- Keeps the inner rings of two ball bearings apart in a drone's rotor motor.
- Shaft: 17.005 mm, steel, turning at up to 2,700 rpm.
- Datum is the upper face of the lower inner ring; the upper ring begins 37 mm above it.
- Both rings have end faces from 17 to 22.8 mm in diameter. The outer rings begin at 23.2 mm and stand still.
- An M12 nut on the shaft clamps rings and part together. The rotor's lift, up to 525 N, is small beside that clamping.
- Dry, behind bearing seals.
- Quantity: 40,000 a year.

This is a column between two rings: its length and the squareness of its ends matter, its surface doesn't. A plain sleeve, faced and parted from 6061-T6 tube, gives both ends true with little cutting.

It is 37 mm long, the distance between the rings. The bore is 18 mm, half a millimetre clear of the shaft all round, so it slides on and the bearings alone locate on the shaft. The outside is 22 mm, inside the rings' 22.8 mm faces, so it can't touch the standing outer rings.

That leaves a 2 mm wall and 126 mm² of section. At about 240 MPa it would yield near 30 kN, so the nut must clamp with less. The 80 N m usual for an M12 of class 8.8 would clamp with about 33 kN and crush it. Tighten the nut to 40 N m: that's about 17 kN, or 133 MPa in the sleeve, and still some thirty times the lift. Steel would take more, at nearly three times the mass.

The part in CadQuery (millimetres):

```python
"""Bearing spacer."""

import cadquery as cq

BEARING_BORE = 17
BEARING_W = 10
BEARING_Z = (19, 66)


def sleeve(bore, d, length):
    """A plain ring on z = 0."""
    return cq.Workplane("XY").circle(d / 2).circle(bore / 2).extrude(length)


SPACER = (BEARING_BORE + 1, 22, BEARING_Z[1] - BEARING_Z[0] - BEARING_W)

result = sleeve(*SPACER)
```
